An extruder's control box turns on an upright that stands on the machine's deck and also brings up its cables, a bundle 20 mm thick. Heights count from the deck: the upright starts at 10 mm on a round flange with a 44 mm bore, whose four screw heads, 10 mm wide, lie on an 80 mm circle; at 459 mm it carries the shoulder of the box's spigot, which is 43.7 mm in diameter and reaches 64 mm down inside; from behind, an M8 stop screw at 425 mm and an M8 clamp screw at 405 mm must reach the spigot. Allow for somebody leaning on the box's top edge, 750 mm up, with 300 N; 40 a year.

This is a bearing, a cable duct and a column in one, so a tube suits it: 60 mm outside, 8 mm wall round the spigot, 449 mm long.

The 44 mm bore gives the spigot 0.15 mm of play all round. Tube as sold does not hold that: with 10% on an 8 mm wall, its bore may be 1.6 mm over or under. So the post must be sawn from 60 × 10 mm tube and bored to 44 mm over the top 70 mm, where the spigot turns. Further down the 44 mm that is drawn is not needed: the tube's own 40 mm or so clears the cables. Outside, 60 mm leaves 5 mm to the flange's screw heads, which is room for the weld.

Bending does not call for such a thick wall: 300 N × 740 mm = 222 N m at the foot, over a section modulus of 15,100 mm³, gives 15 N/mm². The two M8 screws do. They are threaded straight into the tube, and 8 mm holds six turns; in a 3 mm wall there would be two.

Both holes are tapped through the rear wall only, 34 and 54 mm below the top. The tube is 304, welded to its flange and passivated, so there is no paint for the turning box to wear off.

The part in build123d (millimetres):

```python
"""Post. z = 0 is the tube's foot, 10 mm above the deck, and +y points to the rear.

SPIGOT_GROOVE and SWIVEL_CLAMP count from the box's underside, 6 mm above the tube's top.
"""

from functools import cache
from build123d import *

X, Y, Z = Vector(1, 0, 0), Vector(0, 1, 0), Vector(0, 0, 1)
O = (0, 0, 0)
CUT = Mode.SUBTRACT


def at(point, axis=Z, turn=0):
    """The place of a piece whose own z runs along axis. Its own x lies along y if the axis is x, else along x."""
    axis = Vector(axis).normalized()
    first = Y if abs(axis.X) > 0.999 else X
    return Plane(point, first - axis * first.dot(axis), axis).location * Rot(Z=turn)


HIGH_Z = 775
POST_D = 60
POST_WALL = 8
POST_FLANGE = (98, 10)
BOX_Z = 1240
SPIGOT_FLANGE = (90, 6)
SPIGOT_GROOVE = -40
SWIVEL_CLAMP = -60  # a knurled screw at the back of the post locks the box, so that its buttons can be pushed


def rods(d, starts, axis, length, mode=Mode.ADD):
    with Locations(*[at(p, axis) for p in starts]):
        Cylinder(d / 2, length, align=(Align.CENTER, Align.CENTER, Align.MIN), mode=mode)


def holes(d, mouths, axis, depth):
    rods(d, mouths, axis, depth, CUT)


def spun(points, start=O, axis=Z, mode=Mode.ADD):
    """Revolves a half section of (diameter, length along the axis); a third number rounds that corner."""
    frame = Plane(at(start, axis))
    with BuildSketch(Plane(start, frame.x_dir, -frame.y_dir)) as sketch:
        Polygon(*[(p[0] / 2, p[1]) for p in points], align=None)
        for p in points:
            if len(p) > 2:
                fillet(sketch.vertices().sort_by_distance((p[0] / 2, p[1], 0))[0], p[2])
    revolve(sketch.sketch, Axis(start, axis), mode=mode)


def turned(begin, steps, bore=0, edge=0.5, start=O, axis=Z):
    """A stepped round piece from begin through steps of (diameter, end), chamfered at both ends. A third number is the length of a cone that leads to that step."""
    points, z = [], begin
    for d, end, *cone in steps:
        points += [(d, z + sum(cone)), (d, end)]
        z = end
    if edge:
        first, last = steps[0][0], steps[-1][0]
        points = [(first - 2 * edge, begin), (first, begin + edge), *points[1:-1], (last, z - edge), (last - 2 * edge, z)]
    spun([(bore, begin), *points, (bore, z)], start, axis)


@cache
def make_post():
    top = BOX_Z - HIGH_Z - POST_FLANGE[1]
    with BuildPart() as part:
        turned(0, [(POST_D, top - SPIGOT_FLANGE[1])], POST_D - 2 * POST_WALL, 0)
        holes(8, [(0, 0, top + z) for z in (SPIGOT_GROOVE, SWIVEL_CLAMP)], Y, POST_D)
    return part.part


result = make_post()
```
